Inside a robot arm's turret, one upright part carries the free pivot of the upper arm's left member, an M3 pin at x = −14.5, z = 31 mm. The datum is mid-length, level with the floor's underside, x rearward. Struts with inner faces at x = ±23.5 and tops at z = 20 have mortises 3.2 mm wide and 10.2 high, centred on z = 10. The floor's top is at z = 3; it ends at x = ±22, with 3.2 mm notches in to −14.9 and 15.9. Screw heads 3.8 mm across and 1.7 high stand on the floor at x = ±11, partly under this part, and a flat lead crosses there. A cable socket, 10.4 mm high, is to be tied on at (7.5, 15) with a 2.5 mm tie. The arm's web sweeps overhead, no nearer the pin than 10.5 mm. The pin brings up to 12 N at servo stall. Quantity: 3,000 a year.

The pin's 12 N acts in the plane of the sheet, where 3 mm plywood is stiff: on a 3 mm screw it is 12 / 9 = 1.3 MPa of bearing pressure. A laser-cut plate is enough.

It fills the bay between the struts and is held by a 10 mm tab at each end and two feet in the floor. From the rear strut's top the upper edge climbs at 17° to a boss of 5.5 mm radius round the pin. That leaves 3.9 mm of wood about the hole and keeps 5 mm from the web's sweep. A 2 mm fillet eases the neck behind the boss.

The lower edge has an arch 27 mm wide and 6 mm high. The screw heads reach x = ±12.9, so they clear it by 0.6 mm, and the lead passes through. Two slots take the tie above and below the socket; the lower one opens into the arch.

CAD program (FreeCAD, mm):

```python
"""Rib, drawn flat as it is cut: x runs rearward from mid-length, and y is the height z above the floor's underside."""

import FreeCAD as App
import Part
from FreeCAD import Vector
from math import acos, asin, atan2, cos, degrees, dist, radians, sin, tan

T = 3  # plywood
PLAY = 0.2  # in the tie's slots
TAB = 2.6  # tabs end just short of the far face of the floor and the struts
LEAD_IN = 0.4
M3_HOLE = 3.2
STRUT_X = 25
STRUT_H = 20
BAY = STRUT_X - T / 2  # half the room between the struts
FLOOR_L = 44
RIB_TAB, RIB_FEET, RIB_BOSS_R, RIB_NECK_R, RIB_RISE = 10, (7, 6), 5.5, 2, 17  # feet and boss
RIB_ARCH_W, RIB_ARCH_H, RIB_ARCH_R = 27, 6, 3  # spans the screw heads on the floor and passes a lead
SHOULDER = (-14.5, 31)
SOCKET_W = 10.4
TIE_W = 2.5
TIE_SLOT = 2
SOCKET_TIE_AT = (7.5, 15)
SOCKET_TIE_SPAN = SOCKET_W


def polar(radius, angle, start=(0, 0)):
    return start[0] + radius * cos(radians(angle)), start[1] + radius * sin(radians(angle))


def bearing(a, b):
    return degrees(atan2(b[1] - a[1], b[0] - a[0]))


def tangent_point(centre, radius, start, hand):
    """Where a line from start touches the circle."""
    return polar(radius, bearing(centre, start) + hand * degrees(acos(radius / dist(centre, start))), centre)


def line(a, b):
    return Part.LineSegment(Vector(a[0], a[1], 0), Vector(b[0], b[1], 0)).toShape()


def arc(a, middle, b):
    return Part.Arc(Vector(a[0], a[1], 0), Vector(middle[0], middle[1], 0), Vector(b[0], b[1], 0)).toShape()


def holes(points, d=M3_HOLE):
    return [Part.makeCylinder(d / 2, T, Vector(x, y, 0)) for x, y in points]


def tab(root, outward, width):
    """A tenon on an edge, with a lead-in at both corners."""
    half = width / 2
    points = [(0, -half), (TAB - LEAD_IN, -half), (TAB, LEAD_IN - half), (TAB, half - LEAD_IN), (TAB - LEAD_IN, half), (0, half), (0, -half)]
    tenon = Part.Face(Part.makePolygon([Vector(x, y, 0) for x, y in points])).extrude(Vector(0, 0, T))
    tenon.Placement = App.Placement(Vector(root[0], root[1], 0), App.Rotation(Vector(0, 0, 1), outward))
    return tenon


def mortise(x, y, length, height):
    length, height = length + PLAY, height + PLAY
    return Part.makeBox(length, height, T, Vector(x - length / 2, y - height / 2, 0))


def tie_slots(at, span):
    """The two slots of a cable tie that goes round something so wide along y."""
    return [mortise(at[0], at[1] + side * (span + TIE_SLOT + PLAY) / 2, TIE_W + 2 * PLAY, TIE_SLOT) for side in (-1, 1)]


peak = STRUT_H + (BAY - SHOULDER[0]) * tan(radians(RIB_RISE))
foot_of_slope = (-BAY, STRUT_H)
touch = tangent_point(SHOULDER, RIB_BOSS_R, foot_of_slope, -1)

# the neck's arc touches both the boss and the top edge
depth = (peak - SHOULDER[1]) * cos(radians(RIB_RISE))  # of the boss's centre below the top edge
neck_angle = degrees(asin((RIB_NECK_R + depth) / (RIB_BOSS_R + RIB_NECK_R))) - RIB_RISE
neck = polar(RIB_BOSS_R + RIB_NECK_R, neck_angle, SHOULDER)
neck_low = polar(RIB_NECK_R, -90 - RIB_RISE, neck)
neck_middle = polar(RIB_NECK_R, (neck_angle - 180 - 90 - RIB_RISE) / 2, neck)
neck_high = polar(RIB_BOSS_R, neck_angle, SHOULDER)

outline = Part.Wire([
    line((-BAY, T), (BAY, T)),
    line((BAY, T), (BAY, STRUT_H)),
    line((BAY, STRUT_H), neck_low),
    arc(neck_low, neck_middle, neck_high),
    arc(neck_high, polar(RIB_BOSS_R, 90, SHOULDER), touch),
    line(touch, foot_of_slope),
    line(foot_of_slope, (-BAY, T)),
])
rib = Part.Face(outline).extrude(Vector(0, 0, T))

tabs = []
for end, foot in zip((-1, 1), RIB_FEET):
    tabs.append(tab((end * BAY, STRUT_H / 2), 90 - 90 * end, RIB_TAB))
    tabs.append(tab((end * (BAY + FLOOR_L / 2 - foot) / 2, T), -90, BAY - FLOOR_L / 2 + foot))
rib = rib.multiFuse(tabs).removeSplitter()

arch = Part.makeBox(RIB_ARCH_W, 2 * RIB_ARCH_H, T, Vector(-RIB_ARCH_W / 2, T - RIB_ARCH_H, 0))
arch = arch.makeFillet(RIB_ARCH_R, [e for e in arch.Edges if e.BoundBox.ZLength > T / 2])
for cutter in [arch] + tie_slots(SOCKET_TIE_AT, SOCKET_TIE_SPAN) + holes([SHOULDER]):
    rib = rib.cut(cutter)

result = rib.removeSplitter()
Part.show(result)
```
